Under a robot's base, the stand's top plate has a round opening of 400 mm that must be closed from below against dust and vermin, and opened for work on the cables. Measured from the plate's underside, a slack loop of cables hangs 117 mm down and stays within 180 mm of the opening's axis, from 60 mm down within 170 mm and from 100 mm down within 140 mm; it moves as the robot turns and must touch nothing. Eight M6 threads, 14 mm deep, lie on a 432 mm circle round the opening, a flat gasket of 400 by 460 mm and 1.7 mm fitted thickness goes between, condensate can collect inside, and 300 are needed a year.

A flat lid would lie in the cables, so this one is a pan. Its floor is 125 mm below its rim; with the gasket that leaves about 10 mm under the loop. The mouth is 392 mm wide and the floor 330, because the loop narrows as it goes down.

Spinning suits a round pan at 300 a year: one simple form, no seam to weld or seal, and sloping sides that come off the form easily. DC01 of 2 mm spins well, and the pan carries only itself. The bends have a 10 mm radius on the pan's inner face.

The rim runs out to 460 mm, as wide as the gasket, with eight 6.6 mm holes on the 432 circle. A 6 mm hole in the middle of the floor lets condensate out. Left open, 6 mm is enough for insects and even a young mouse to reach the cables. So a 20 mm disc of woven stainless steel mesh with openings of 1.25 mm is bonded over the hole from below, where its edge holds no water back. Paint protects the steel. The mesh goes on after painting, with a ring of epoxy that stays clear of the hole, so that neither paint nor glue clogs it.

The part in build123d (millimetres):

```python
"""Hatch, drawn upside down: z = 0 is the rim's face on the gasket, 1.7 below the plate's underside, and in place z points down."""

import math
from typing import NamedTuple
from build123d import *

CENTRE = ((0, 0),)


def at_angle(radius, angle):
    return radius * math.cos(math.radians(angle)), radius * math.sin(math.radians(angle))


def bolt_circle(d, count, start=0):
    return tuple(at_angle(d / 2, start + 360 * k / count) for k in range(count))


CLEAR = {3: 3.4, 4: 4.5, 5: 5.5, 6: 6.6, 8: 9, 10: 11, 12: 13.5, 16: 17.5, 20: 22}


class Ring(NamedTuple):
    bore: float
    d: float
    width: float


HATCH, HATCH_HOLES = Ring(400, 460, 2), bolt_circle(432, 8, 22.5)  # the top plate's opening, the rim's diameter and the sheet's thickness; the holes for the screws
PAN_MOUTH, PAN_FLOOR, PAN_DEPTH, PAN_BEND = 392, 330, 125, 10  # the hatch is a pan, in which the cables hang their loop
WEEP_HOLE = 6  # lets condensate out of the base; a mesh bonded on from below, after painting, keeps vermin out


def revolved(outline, rounds=()):
    """A body about z from (diameter, z) corners; rounds: (index of a corner, radius)."""
    with BuildPart() as body:
        with BuildSketch(Plane.XZ) as half:
            with BuildLine():
                Polyline(*[(d / 2, z) for d, z in outline], close=True)
            make_face()
            for k, radius in rounds:
                fillet(half.vertices().sort_by_distance((outline[k][0] / 2, outline[k][1], 0))[0], radius)
        revolve(axis=Axis.Z)
    return body.part


def sink(face, outline, at):
    tool = revolved([(0, 0), *((d, -depth) for d, depth in outline)])
    add([face.location * Pos(x, y) * tool for x, y in at], mode=Mode.SUBTRACT)


def bore(face, *steps, at=CENTRE, lead=0):
    """Cuts flat-bottomed steps (diameter, depth) into a face of the piece being built; lead chamfers the mouth."""
    outline = [(d, z) for (d, depth), since in zip(steps, [lead, *(z for _, z in steps)]) for z in (since, depth)]
    sink(face, [(steps[0][0] + 2 * lead, 0)] * bool(lead) + outline + [(0, steps[-1][1])], at)


def pan_inside():
    """The hatch's inner face as radius and depth, from the axis to the rim."""
    return FilletPolyline((0, PAN_DEPTH), (PAN_FLOOR / 2, PAN_DEPTH), (PAN_MOUTH / 2, 0), (HATCH.d / 2, 0), radius=PAN_BEND)


with BuildPart() as hatch:
    with BuildSketch(Plane.XZ):
        with BuildLine():
            pan_inside()
            offset(amount=HATCH.width, side=Side.LEFT)
        make_face()
    revolve(axis=Axis.Z)
    bore(Plane.XY.offset(HATCH.width), (CLEAR[6], HATCH.width), at=HATCH_HOLES)
    bore(Plane.XY.offset(PAN_DEPTH + HATCH.width), (WEEP_HOLE, HATCH.width))

result = hatch.part
```
